A rope drum turns at up to 290 rpm between two steel plates, at a height where people can reach in from above. Its top needs a guard through which staff can see how the rope lies.

Measured from the drum's axis and from the middle between the plates:
- The plates are 50 mm thick and 480 mm apart. Their top edges lie 215 mm above the axis, and are level up to 195 mm on each side of it.
- On each side a steel bar joins the plates, from 177 to 207 mm off the axis. Its top lies 10 mm below their top edges.
- M6 threads lie in the top edges, 265 mm each way from the middle, at 150 mm on one side of the axis and 100 mm on the rope's side.
- The 14 mm rope rises at 163.5 mm on the rope's side, wanders along the drum and must never touch the guard.
- The guard may not stick out past the plates' outer faces.

Indoor use; eight a year.

Staff must see the rope and keep their hands out, so the guard is clear polycarbonate, a flat 5 mm sheet that bridges the 480 mm between the plates.

It is 570 mm long, 5 mm short of each outer face. Across, it runs from 195 mm on the far side to 145 mm on the rope's side. The rope's near flank is at 156.5 mm, so 11.5 mm of air remains, and the rope is free to wander along the whole edge.

On that side the pane doesn't keep hands out. Between its edge and the steel bar at 177 mm a slot 32 mm wide stays open along the drum, and a hand can reach the running rope and the drum through it. A wider pane can't close it, as the rope needs the room. So before the drum first runs, the hall that it stands in must have door locks that let the drive run only while every door is locked, and a reset button outside. After each opening the drive stays off until staff have searched the hall, locked it and pressed the button. Only the rider stays inside, belted into the cabin that the rope carries.

Four 6.6 mm holes match the M6 threads. The outline is routed in one pass, with 12 mm corner radii. For eight a year a flat pane needs no mould or bending tool.

CAD program (build123d, mm):

```python
"""Drum cover."""

from collections import defaultdict
from build123d import *

WINDOW_CORNER = 20
CAGE_T = 50
CAGE_SPAN = 480
GUARD_T = 5
GUARD_L = 570
COVER_X = (-195, 145)
COVER_SCREWS = (-150, 100)
PITCH = {3: 0.5, 5: 0.8, 6: 1, 8: 1.25, 10: 1.5, 12: 1.75, 16: 2, 20: 2.5}
CLEAR = {3: 3.4, 5: 5.5, 6: 6.6, 8: 9, 10: 11, 12: 13.5, 16: 17.5, 20: 21}
Z = Vector(0, 0, 1)
ON = (Align.CENTER, Align.CENTER, Align.MIN)
SIDES = (-1, 1)


def facing(at, way, x_dir=None):
    return Plane(Vector(at), z_dir=Vector(way), x_dir=x_dir).location


def drill(holes):
    kinds = defaultdict(list)
    for hole in holes:
        kinds[hole[2:6]].append(facing(hole.at, hole.along))
    for (d, depth, threaded, blind), places in kinds.items():
        with Locations(*places):
            Cylinder(d / 2, depth, align=ON, mode=Mode.SUBTRACT)
            if blind and threaded:
                Cylinder((d - PITCH[d]) / 2, depth + 3 * PITCH[d], align=ON, mode=Mode.SUBTRACT)


def plate_outline(x0, x1, y0, y1, holes, windows=()):
    """holes: (places, screw size); windows: (x, y, width, height)."""
    with BuildSketch() as sketch:
        with Locations(((x0 + x1) / 2, (y0 + y1) / 2)):
            RectangleRounded(x1 - x0, y1 - y0, 12)
        for places, size in holes:
            with Locations(*[Vector(p) for p in places]):
                Circle(CLEAR[size] / 2, mode=Mode.SUBTRACT)
        for x, y, w, h in windows:
            with Locations((x, y)):
                RectangleRounded(w, h, WINDOW_CORNER, mode=Mode.SUBTRACT)
    return sketch.sketch


def pane_holes(screws):
    """A pane's x runs along the winch from the middle of the cage; it is screwed to the edges of both cage plates."""
    return [Vector(side * (CAGE_SPAN + CAGE_T) / 2, y) for side in SIDES for y in screws]


def pane_outline(edges, screws):
    return plate_outline(-GUARD_L / 2, GUARD_L / 2, *edges, [(pane_holes(screws), 6)])


section = pane_outline(COVER_X, COVER_SCREWS)
length = GUARD_T
holes = ()

with BuildPart() as part:
    extrude(section, length, dir=Z)
    drill(holes)

result = part.part
```
